Burnt gas from a 20 kW griddle leaves a firebox 640 mm wide at the rear and must turn up behind a flat steel wall. Design the rear half of that flue. From the firebox's floor and the centreline, six M5 bolts point backward out of the wall at ±332 mm, at heights of 18, 103 and 188 mm; the wall is 684 mm wide and 260 mm high. The gas has to be let go at least 200 mm above that floor, through at least 180 cm² throughout. Keep within 60 mm behind the wall. Yearly quantity: 1,200.

Open toward the wall and at the top, the part is a shallow tray stood on edge. I make it from one sheet of 1.5 mm 304, laser cut, bent and brushed, which stands the hot gas and kitchen cleaning without paint.

The duct is 637 mm wide and 44 mm deep inside, or 280 cm². A floor closes it level with the firebox's floor and turns the gas upward. Side flanges of 22 mm lie on the wall, with 7 mm holes that leave the M5 bolts some play.

The top edge leans 11 mm forward at 45 degrees. This lip stiffens a free edge more than 630 mm long and ends 221 mm above the floor, and the side walls end at 208.5 mm, so the gas leaves high enough. It narrows the outlet to about 33 mm, or 210 cm², still above the need. Each side wall also has a 6 mm hole near the top.

The part in FreeCAD (millimetres):

```python
"""Flue back. The centreline is at x = 0, the firebox's floor at z = 122 and the wall's rear face at y = 829.5; y grows backward."""

import math

import FreeCAD as App
import Part
from FreeCAD import Vector

T = 1.5
STUD_HOLE = 7
FLUE_HW = 342
DUCT_HW = 320
FLUE_Y = (828, 875)
DUCT_Z = 332
FLUE_LIP = 11
FLUE_EYE = (856, 322)
FIRE_Z = 122
FLANGE_X = 332


def bend(body, points, r):
    """Round the edges whose middles are at these points."""
    edges = [min(body.Edges, key=lambda e: e.CenterOfMass.distanceToPoint(Vector(*p))) for p in points]
    return body.makeFillet(r, edges)


near, far = FLUE_Y[0] + 2 * T, FLUE_Y[1]

# back and sides of the duct, with a flange at each side
bottom, top = FIRE_Z + 2 * T, DUCT_Z - T
middle = (bottom + top) / 2
profile = [
    (FLUE_HW, near), (DUCT_HW, near), (DUCT_HW, far),
    (-DUCT_HW, far), (-DUCT_HW, near), (-FLUE_HW, near),
    (-FLUE_HW, near - T), (-DUCT_HW + T, near - T), (-DUCT_HW + T, far - T),
    (DUCT_HW - T, far - T), (DUCT_HW - T, near - T), (FLUE_HW, near - T),
]
wire = Part.makePolygon([Vector(x, y, bottom) for x, y in profile + profile[:1]])
duct = Part.Face(wire).extrude(Vector(0, 0, top - bottom))
inside = [(s * x, y, middle) for s in (-1, 1) for x, y in ((DUCT_HW, near), (DUCT_HW - T, far - T))]
outside = [(s * x, y, middle) for s in (-1, 1) for x, y in ((DUCT_HW - T, near - T), (DUCT_HW, far))]
duct = bend(duct, inside, T)
duct = bend(duct, outside, 2 * T)

# floor, back and sloping lip
miter = DUCT_Z - T * math.tan(math.radians(22.5))
slant = T * math.sqrt(0.5)
floor_hw = DUCT_HW - 2 * T
profile = [
    (near - T, FIRE_Z), (far, FIRE_Z), (far, DUCT_Z), (far - FLUE_LIP, DUCT_Z + FLUE_LIP),
    (far - FLUE_LIP - slant, DUCT_Z + FLUE_LIP - slant), (far - T, miter),
    (far - T, FIRE_Z + T), (near - T, FIRE_Z + T),
]
wire = Part.makePolygon([Vector(-floor_hw, y, z) for y, z in profile + profile[:1]])
floor = Part.Face(wire).extrude(Vector(2 * floor_hw, 0, 0))
floor = bend(floor, [(0, far - T, FIRE_Z + T), (0, far - T, miter)], T)
floor = bend(floor, [(0, far, FIRE_Z), (0, far, DUCT_Z)], 2 * T)

stud_holes = [
    Part.makeCylinder(STUD_HOLE / 2, T, Vector(x, near - T, z), Vector(0, 1, 0))
    for x in (-FLANGE_X, FLANGE_X) for z in (140, 225, 310)
]
eyes = Part.makeCylinder(6 / 2, 2 * DUCT_HW, Vector(-DUCT_HW, *FLUE_EYE), Vector(1, 0, 0))

result = duct.fuse(floor).removeSplitter().cut(stud_holes + [eyes])
Part.show(result)
```
